We need the target that tells a laser cutter's gantry it is near the end of its track. An inductive M12 switch, looking down, travels along the inner side of the rail blade.

Measure from the blade's inner face, its underside and the track's end.
- Switch: axis 11 mm off the face, sensing face 77 mm up. It surely sees steel at 3.2 mm. It must turn on 440 mm from the end and stay on down to 190 mm.
- The 44 mm thick blade has 9 mm through holes 60 mm up, at 40, 300 and 380 mm. The first two are free, and reachable from the far side. The third holds a screw whose head, 14 mm across, stands 4.4 mm proud.
- Rail clips below reach 10 mm up. Their nuts start 27 mm off the face and reach 23 mm up.
- Rollers pass over at 82 mm.

Metal dust, no load. One at each end of one track: 200 a year.

The switch needs a steel edge at a steady height, so this is a length of 60 x 20 mm S235 flat bar, sawn to 420 mm, drilled, tapped and powder coated. It lies from 20 to 440 mm from the track's end, which sets the trip point and keeps the switch on past the last position.

Its top is at 75 mm: 2 mm under the switch and 7 mm under the rollers. Its underside, at 15 mm, clears the clips by 5 mm.

Two M8 threads meet the free holes, so the screws come through the blade from the far side. An 18 mm hole clears the rack screw's head. With 20 mm of thickness, 7 mm remain to the clip nuts. That is more than the head's 4.4 mm, so the bar can be lowered behind the nuts and then pushed sideways over the head.

The part in FreeCAD (millimetres):

```python
"""Track cam. The origin is level with the blade's underside, 10 mm off its inner face and 230 mm from the track's end; y points away from that end."""

import FreeCAD as App
import Part
from FreeCAD import Vector

MODULE = 1700
RACK_PITCH, RACK_INSET, RACK_Z = 340, 40, 60  # each pitch of the blade has a screw 40 from either end and a dowel hole between; their height
BLADE_DOWELS = [RACK_PITCH * (k + 0.5) for k in range(MODULE // RACK_PITCH)]
BLADE_HOLES = [y + end * (RACK_PITCH / 2 - RACK_INSET) for y in BLADE_DOWELS for end in (-1, 1)]
TRACK_CAM, TRACK_CAM_Y, TRACK_CAM_TOP = (20, 420, 60), 230, 75
RIGHT = Vector(1, 0, 0)


def drill(shape, d, spots, way, depth):
    """Drills holes from spots on a face whose outward normal is way."""
    return shape.cut([Part.makeCylinder(d / 2, depth, spot, way * -1) for spot in spots])


cam = Part.makeBox(*TRACK_CAM, Vector(-TRACK_CAM[0] / 2, -TRACK_CAM[1] / 2, TRACK_CAM_TOP - TRACK_CAM[2]))
cam = drill(cam, 8, [Vector(TRACK_CAM[0] / 2, y - TRACK_CAM_Y, RACK_Z) for y in BLADE_HOLES[:2]], RIGHT, TRACK_CAM[0])
cam = drill(cam, 18, [Vector(TRACK_CAM[0] / 2, BLADE_HOLES[2] - TRACK_CAM_Y, RACK_Z)], RIGHT, TRACK_CAM[0])  # clears the first rack screw

result = cam
Part.show(result)
```
